- Carries a drone's battery, and slides with it into the pod from the front.
- Datum: the two rear stops on the rails, x forward.
- Rails: 95 apart inside, each 5 wide, from x 0 to x 168. The frames leave a slot 100.6 wide and 2.1 high.
- Front stop on the closed nose: at x 221, 32 wide. Its foam pad, 4 thick, is squeezed to 3 against the battery.
- Battery: 210 × 90 × 70, 2.7 kg, from x 8 to x 218.
- Two straps, 20 wide, pass round tray and battery at x 65 and x 155.
- Load: about 240 N downward in a hard landing, 80 N forward.
- Dry bay, 0 to 40 °C.
- Made 60 times a year.

The slot is only 2.1 mm high, so the tray is a flat sheet: 1.5 mm of 5052 aluminium, cut by laser with no bends. It is 100 mm wide and rests 2.5 mm on each rail.

The body is 208 mm long. A 24 mm tongue reaches on to x 220.7, 0.3 mm short of the nose's stop, so closing the nose locks the tray between two stops.

Four windows of 38 × 64 mm save weight and leave 56 mm of metal across the tray. The front 10 mm of this lies ahead of the rails, so 46 mm carries the load. With 240 N spread evenly over the pack's width, the bending is about 3 N m, or a mean of 174 MPa; 5052-H32 yields near 190. The pack's middle, at x 113, lies 30 mm ahead of the middle of these strips, so the front one would bear about 1.7 times the mean, or 300 MPa, and yield. What saves it is the stiff pack: the sheet would sag some 3 mm under an even load, so the pack comes to rest on its long edges. Borne there, 5 mm inside the rails, 240 N makes a bending of only 0.6 N m: a mean of 35 MPa, and 60 MPa at the front. A pack with a bulging underside would bend the tray for good.

Notches 24 mm long and 5 mm deep let each strap pass beside the battery without touching the rails.

The model, in build123d:

```python
"""Battery tray. Slides in on the pod's rails up to their stops, and the nose closes on its tongue.

The origin is on the underside, 140 ahead of the rear stops: x here is the brief's x less 140.
"""

from build123d import *

PLAY = 0.3
TRAY_T = 1.5
TRAY_FRONT = 68
TRAY_REAR = -140
TRAY_HALF = 50
TRAY_TONGUE = 24
BATTERY, BATTERY_X, STRAP_XS, STRAP_W, BATTERY_PAD = (210, 90, 70), -27, (15, -75), 20, (20, 30, 4)
CUT = Mode.SUBTRACT
TRAY_STOP = BATTERY_X + BATTERY[0] / 2 + BATTERY_PAD[2] - 1  # the nose shuts the tray in, and squeezes its pad against the battery

with BuildPart() as tray:
    with BuildSketch() as outline:
        with Locations((TRAY_FRONT, 0)):
            Rectangle(TRAY_FRONT - TRAY_REAR, 2 * TRAY_HALF, align=(Align.MAX, Align.CENTER))
            Rectangle(TRAY_STOP - PLAY - TRAY_FRONT, TRAY_TONGUE, align=(Align.MIN, Align.CENTER))
        fillet(outline.vertices(), 4)
        with Locations(*[(x, side * (BATTERY[1] / 2 + 5)) for x in STRAP_XS for side in (1, -1)]):
            RectangleRounded(STRAP_W + 4, 10, 1.5, mode=CUT)
        with Locations(((TRAY_FRONT + TRAY_REAR) / 2, 0)):
            with GridLocations(50, 0, 4, 1):
                RectangleRounded(38, 64, 8, mode=CUT)
    extrude(amount=TRAY_T)

result = tray.part
```
